This cap closes the port end of a tubular housing for power electronics, on an underwater vehicle.

- Tube: aluminium, 110 mm outside, with a 105 mm seal bore 11 mm deep. It must come off for service.
- Outside pressure: 15 bar.
- Three cable sockets pass through it, M10 x 1 and 19 mm long under a 20 mm flange, each with a 4 mm nut inside. Each has an O-ring under its flange and a pip, 2 mm across and 3 mm long, that sets the way its cable leaves: forward, on all three. The plugs' locking rings are 26 mm across.
- The chassis wall outside has a slot 60 mm wide, centred on the axis, through which the sockets pass when the housing is lowered.
- Two M5 screws from that wall hold the cap, 38 mm to each side of the axis and 22 mm below it.
- It also takes an earth wire inside (M4), a zinc anode outside (M4) and a closable M5 vent.
- Sea water; 150 a year.

The sockets limit the thickness: 19 mm of thread less a 4 mm nut leaves 15. I take 14, as a 4 mm flange on a 10 mm spigot. As a flat plate at 15 bar it sees about 1.25 × 1.5 × (52.5 / 14)² = 26 MPa, which leaves plenty for the holes.

It is turned from 6061-T6, then drilled and milled, and hard anodised against the sea. The threads and the seats of earth wire and anode are masked, for the coat insulates and both need bare metal. The spigot holds a 3 mm O-ring in a groove with a 100 mm floor, so the ring is squeezed by a sixth. The sea presses the cap on, so the screws only hold the housing in its place.

The sockets stand in a triangle, 16 mm to either side of the axis. Their 20 mm flanges then reach 26 mm out and pass the 60 mm slot. Each plain 10.25 mm hole has a small keyway for the pip.

Every thread except the vent's is blind, so none is a leak path. The outer ones are cut 9.3 mm deep, with short core holes that leave about 3 mm of floor.

The part in build123d (millimetres):

```python
"""Power cap. The port cap; x points aft."""

from collections import namedtuple
from build123d import *

BIG_CORD, BIG_GROOVE = 3, 4.15  # the O-ring's cord, squeezed by a sixth, and its groove's width
SEAL_PLAY = {2: 0.18, 3: 0.25}  # of a spigot, by its cord, before the anodising takes 0.08
Connector = namedtuple("Connector", "thread flange neck lock lock_l ring head boot cable")
LOW_VOLT = Connector(10, 20, 4, 14, 6, 26, 17, 22, 6)
SOCKET_PLAY = 0.25
SOCKET_KEYWAY = (2.2, 3.5)
POWER_D = 110
POWER_SEAT = 105
END_T, END_SPIGOT = 4, 10
OUTLETS = [(-16, 28), (-16, -4), (16, 12)]
END_SCREWS, END_THREAD, END_SPARE = [(-38, -22), (38, -22)], 9.3, 2  # a short core hole leaves the cap its floor
CAP_VENT = (-12, -32)
ANODE_AT = (14, -22)
CAP_EARTH = (0, 43)
SINK_THREAD = 9.2
PITCH = {2: 0.4, 2.5: 0.45, 3: 0.5, 4: 0.7, 5: 0.8, 6: 1, 8: 1.25, 10: 1.5}
Z = Vector(0, 0, 1)
DOWN = (Align.CENTER, Align.CENTER, Align.MAX)


def at(point, axis=Z, across=None):
    """A place with its z along axis."""
    return Plane(point, x_dir=across, z_dir=axis).location


def sink(d, depth):
    """A flat-bottomed hole down from the places at hand."""
    Cylinder(d / 2, depth, align=DOWN, mode=Mode.SUBTRACT)


def tapped(d, depth, spare=3):
    """A blind thread, with its core hole some pitches deeper."""
    sink(d, depth)
    sink(round(d - PITCH[d], 2), depth + spare * PITCH[d])


def keyway_at(size, place, turn):
    return Vector(place) + Vector(size.thread + SOCKET_PLAY, 0).rotate(Axis.Z, turn) / 2


def socket_holes(ports, face, depth):
    """The plain holes of (connector, place, turn) sockets, each with its keyway."""
    for size, place, turn in ports:
        with Locations((*place, face)):
            sink(size.thread + SOCKET_PLAY, depth)
        with Locations(keyway_at(size, place, turn) + face * Z):
            sink(*SOCKET_KEYWAY)


def half_section(*points):
    """The sketch of a turned shape, from (radius, z) corners; a third number rounds the corner."""
    with BuildSketch(Plane.XZ) as section:
        with BuildLine():
            Polyline(*[p[:2] for p in points], close=True)
        make_face()
        for r, z, radius in (p for p in points if len(p) == 3):
            fillet(section.vertices().sort_by_distance((r, z, 0))[0], radius)
    return section.sketch


def spigot(seat, length, cord, groove, way=-1, z=0):
    """Corners of a sealing spigot from its root at z to its end: O-ring groove and 20 degree lead-in."""
    r, floor, start = (seat - SEAL_PLAY[cord]) / 2, groove_d(seat, cord) / 2, groove_start(length, groove)
    return [(radius, z + way * h) for radius, h in [(r, 0), (r, start), (floor, start), (floor, start + groove), (r, start + groove), (r, length - 1.5), (r - 0.55, length)]]


def groove_d(seat, cord):
    return seat - 2 * cord + 1


def groove_start(length, groove):
    return round((length - 1.5 - groove) / 2, 1)


def cap_blank():
    """z runs outward from the face that bears on the tube, and y up."""
    r = POWER_D / 2
    with BuildPart() as cap:
        revolve(half_section((0, END_T), (0, -END_SPIGOT), *spigot(POWER_SEAT, END_SPIGOT, BIG_CORD, BIG_GROOVE)[::-1], (r - 0.5, 0), (r, 0.5), (r, END_T - 0.5), (r - 0.5, END_T)))
        with Locations(*[(x, y, END_T) for x, y in END_SCREWS]):
            tapped(5, END_THREAD, END_SPARE)
    return cap.part


POWER_CAP_PORTS = [(LOW_VOLT, place, 180) for place in OUTLETS]

with BuildPart() as cap:
    add(cap_blank())
    socket_holes(POWER_CAP_PORTS, END_T, END_T + END_SPIGOT)
    with Locations((*CAP_VENT, END_T)):
        sink(5, END_T + END_SPIGOT)
    with Locations((*ANODE_AT, END_T)):
        tapped(4, END_THREAD, END_SPARE)
    with Locations(at((*CAP_EARTH, -END_SPIGOT), -Z)):
        tapped(4, SINK_THREAD)

result = cap.part
```
